Each finger of our robot gripper is moved by a crank, 4,000 a year. Origin: its pivot axis with the gripper open, x away from the worm, y toward the fingertip; millimetres.

A bronze worm sector, 6 thick with a hub of 5.5 radius, lies in the crank's middle plane toward −x. It shares the 5 mm pivot pin and a 3 mm pin at (−9.2, 4.0). The casing's slot is 10.3 wide. Its sill, 5.7 below the pivot and reaching to about x 10, must stop the crank 1° past open.

At (31.0, −4.1) the outer link turns on a 5 mm pin, in bushes 6 across and 4 long. The link's fork is 10.3 wide, 18 deep beyond the pin. It rests against a 4 mm pin at (24.3, 6.8), which the crank carries.

At most, the sector brings 13.4 Nm, the link's pivot 640 N and the stop pin 410 N. Workshop dust.

The torque enters through two pins only 10 mm apart, so the 3 mm pin pushes with 13.4 Nm / 10 mm = 1,340 N. This decides the part.

I make the crank 10 mm thick, for 0.15 mm of play each side in the casing, and slot it 6.24 mm wide for the sector. Two cheeks of 1.88 mm remain. Beside the pivot hole they have a section modulus of about 72 mm³, so they bend with some 190 MPa. 6061 would have little in hand there; 7075-T6 has more than twice that. The slot ends 6 mm past the pivot, and from there the arm is solid.

The outline is milled. Its underside lies 5.5 mm below the pivot, 0.2 mm over the sill, which it meets after about 1°. A hump on top carries the stop pin.

The two pin holes are reamed through crank and sector together, so that no play is left between teeth and crank; the two then stay a pair.

The part in build123d (millimetres):

```python
"""Crank."""

from math import atan2, cos, degrees, radians, sin
from build123d import *

PLAY = 0.02
PIN_GRIP = 0.02
THIN_PIN_GRIP = 0.01
INNER_PIVOT, CRANK_PIVOT, KNEE = (12.7, 61.3), (30.6, 54.9), (61.6, 50.8)
PHALANX = 57
OPEN_ANGLE = 49.5
TIP_PIVOT = (INNER_PIVOT[0] + PHALANX * cos(radians(OPEN_ANGLE)), INNER_PIVOT[1] + PHALANX * sin(radians(OPEN_ANGLE)))
HEEL = (TIP_PIVOT[0] + CRANK_PIVOT[0] - INNER_PIVOT[0], TIP_PIVOT[1] + CRANK_PIVOT[1] - INNER_PIVOT[1])
LINK_ANGLE = degrees(atan2(HEEL[1] - KNEE[1], HEEL[0] - KNEE[0]))
BAR_W = 12
EYE_R = 5.5
CRANK_T = 10
PIVOT_D = 5
BUSH_D = 6
STOP_D = 4
STOP_ALONG = 10
SECTOR_TEETH = 65
SECTOR_COUNT = 13
SECTOR_T = 6
SECTOR_DOWEL_R = 10
SECTOR_DOWEL_D = 3
SECTOR_PLAY = 0.12  # to each cheek of the crank; feeler strips centre the sector while its pins are pressed in
SECTOR_FIRST = 180 + 2 * 360 / SECTOR_TEETH
SECTOR_MIDDLE = SECTOR_FIRST - (SECTOR_COUNT - 1) * 180 / SECTOR_TEETH
DOWEL_ANGLE = SECTOR_MIDDLE - 90 / SECTOR_TEETH  # a quarter tooth off, so that the sector, turned over, meshes on the worm's other side


def polar(radius, angle, centre=(0, 0)):
    return centre[0] + radius * cos(radians(angle)), centre[1] + radius * sin(radians(angle))


def rounded_outline(*corners):
    """A flat outline from corners (x, y, radius)."""
    with BuildSketch() as outline:
        Polygon(*[c[:2] for c in corners], align=None)
        for x, y, radius in corners:
            if radius:
                fillet(outline.vertices().sort_by_distance((x, y, 0))[0], radius)
    return outline.sketch


def from_pivot(point, pivot):
    return point[0] - pivot[0], point[1] - pivot[1]


def stop_point():
    """The pin on the crank that the outer link rests on while the finger is a parallelogram."""
    return polar((BAR_W + STOP_D) / 2 + 2 * PLAY, LINK_ANGLE + 90, polar(STOP_ALONG, LINK_ANGLE, KNEE))


def sector_holes():
    """For pivot pin and dowel. They are reamed through crank and sector together, in a jig that holds the teeth to the knee; the two then stay a pair."""
    return [((0, 0), PIVOT_D - PIN_GRIP), (polar(SECTOR_DOWEL_R, DOWEL_ANGLE), SECTOR_DOWEL_D - THIN_PIN_GRIP)]


def crank_outline():
    knee, stop, tail = from_pivot(KNEE, CRANK_PIVOT), from_pivot(stop_point(), CRANK_PIVOT), polar(SECTOR_DOWEL_R + 4.5, DOWEL_ANGLE)
    return rounded_outline((*polar(4.5, DOWEL_ANGLE + 90, tail), 4), (-1, -EYE_R, 6), (12, -EYE_R, 20), (knee[0] + EYE_R, knee[1] - EYE_R - 0.5, 5), (knee[0] + EYE_R, knee[1] + 3, 5),
                           (stop[0] + 3, stop[1] + 5, 4), (stop[0] - 4.5, stop[1] + 5, 4), (stop[0] - 7, 2.5, 5), (0, EYE_R + 0.3, 20), (*polar(4.5, DOWEL_ANGLE - 90, tail), 4))


def crank_holes():
    return [(from_pivot(KNEE, CRANK_PIVOT), BUSH_D), (from_pivot(stop_point(), CRANK_PIVOT), STOP_D - PIN_GRIP)]


with BuildPart() as part:
    extrude(crank_outline(), CRANK_T / 2, both=True)
    with Locations((EYE_R + 0.5, 0)):
        Box(30, 40, SECTOR_T + 2 * SECTOR_PLAY, align=(Align.MAX, Align.CENTER, Align.CENTER), mode=Mode.SUBTRACT)
    for point, d in sector_holes() + crank_holes():
        with Locations(point):
            Cylinder(d / 2, CRANK_T, mode=Mode.SUBTRACT)

result = part.part
```
